- Job: close the right flank of a toy robot's body and carry the shoulder wire on which an arm swings.
- Datum: the body's mid-plane, its foot, and its middle fore and aft.
- The body is a folded band of 0.25 mm sheet. Inside it is 23.5 mm long and 32.75 mm high, with upper corners of 1.75 mm radius. Its edge is 8.2 mm from the mid-plane.
- Three tabs on that edge, each 3.27 mm long and 1.1 mm wide, can be pushed inward. They are centred 7.65 mm from the mid-plane: one at the middle of the top, two on the back at heights of 8 and 24 mm. From these places each runs 1.5 mm one way to its tip and 1.77 mm the other way to its root, where it bends.
- Lugs at the band's feet end 5.57 mm from the mid-plane and can serve as a stop.
- Shoulder wire: 1.2 mm, 4.6 mm behind the middle and 25.2 mm up; it must turn freely.
- Load: an arm of under 2 g.
- 200,000 a year, decorated outside.

A flat plate would have nothing for the tabs to grip, so this is a shallow pan, drawn from 0.25 mm DC01 steel and painted.

- **Size:** 23.44 × 32.72 mm outside, which leaves 0.03 mm to the band. The corners follow the band's 1.75 mm radius.
- **Depth:** 3.8 mm. With the rim against the lugs, the face stands 9.4 mm from the mid-plane, 1.2 mm proud of the band, and its 1 mm rounded edge begins just outside the band's edge.
- **Slots:** three in the wall, 3.3 × 1.18 mm, under the tabs. That leaves 0.15 mm beyond a tab's tip for pushing it in; its root lies 0.12 mm outside the slot, so it bends down round the slot's other end. At each side there is only 0.04 mm, so the tab's edges locate the pan.
- **Shoulder:** a 1.35 mm hole gives the wire 0.15 mm of play. At this load bare sheet is bearing enough.

CAD program (OpenSCAD, mm):

```openscad
// Right side. The origin is on the outside of the face, 9.4 mm from the body's mid-plane, at the foot and the middle fore and aft; x points forward, y up and z outward.

$fn = 96;
eps = 0.01;

TIN = 0.25;
SLOT_PLAY = 0.15;  // added to a slot's length at each end
WIRE_HOLE = 1.35;
TORSO_L = 24;
TORSO_H = 33;
BAND_W = 16.4;
TORSO_R = 1.75;
TORSO_W = 18.8;
PAN_DEPTH = 3.8;
PAN_EDGE = 1;
PAN_PLAY = 0.03;
PAN_TAB_W = 1.1;
PAN_TAB_L = 3;  // twice the way from the slot's middle to the tab's tip
PAN_TAB_PLAY = 0.04;
PAN_TAB_Z = [8, 24];  // rear tabs
SHOULDER_X = -4.6;
SHOULDER_Z = 25.2;
PAN_SLOT_Z = (BAND_W - PAN_TAB_W - TORSO_W) / 2;
PAN_SLOT_L = PAN_TAB_L + 2 * SLOT_PLAY;
PAN_SLOT_W = PAN_TAB_W + 2 * PAN_TAB_PLAY;

// An upright round post from z = bottom to z = top, its top edge rounded.
module post(radius, edge, bottom, top) {
    steps = $fn / 4;
    rotate_extrude()
        polygon(concat(
            [[0, bottom], [radius, bottom]],
            [for (i = [0 : steps])
                [radius - edge + edge * cos(90 * i / steps),
                 top - edge + edge * sin(90 * i / steps)]],
            [[0, top]]
        ));
}

// The side pan's outside, or the punch that draws it; its face looks along +z.
module pan_body(inside = 0, deeper = 0) {
    gap = TIN + PAN_PLAY + inside;
    radius = TORSO_R - inside;
    x = TORSO_L / 2 - gap - radius;
    hull()
        for (px = [-x, x], py = [inside + radius, TORSO_H - gap - radius])
            translate([px, py, 0])
                post(radius, PAN_EDGE - inside, -PAN_DEPTH - deeper, -inside);
}

module right_side() {
    difference() {
        pan_body();
        pan_body(TIN, 1);

        translate([SHOULDER_X, SHOULDER_Z, -TIN - eps])
            cylinder(d = WIRE_HOLE, h = TIN + 2 * eps);

        // top slot
        translate([0, TORSO_H - 0.5, PAN_SLOT_Z])
            cube([PAN_SLOT_L, 1, PAN_SLOT_W], center = true);

        // rear slots
        for (height = PAN_TAB_Z)
            translate([-TORSO_L / 2 + 0.5, height, PAN_SLOT_Z])
                cube([1, PAN_SLOT_L, PAN_SLOT_W], center = true);
    }
}

right_side();
```
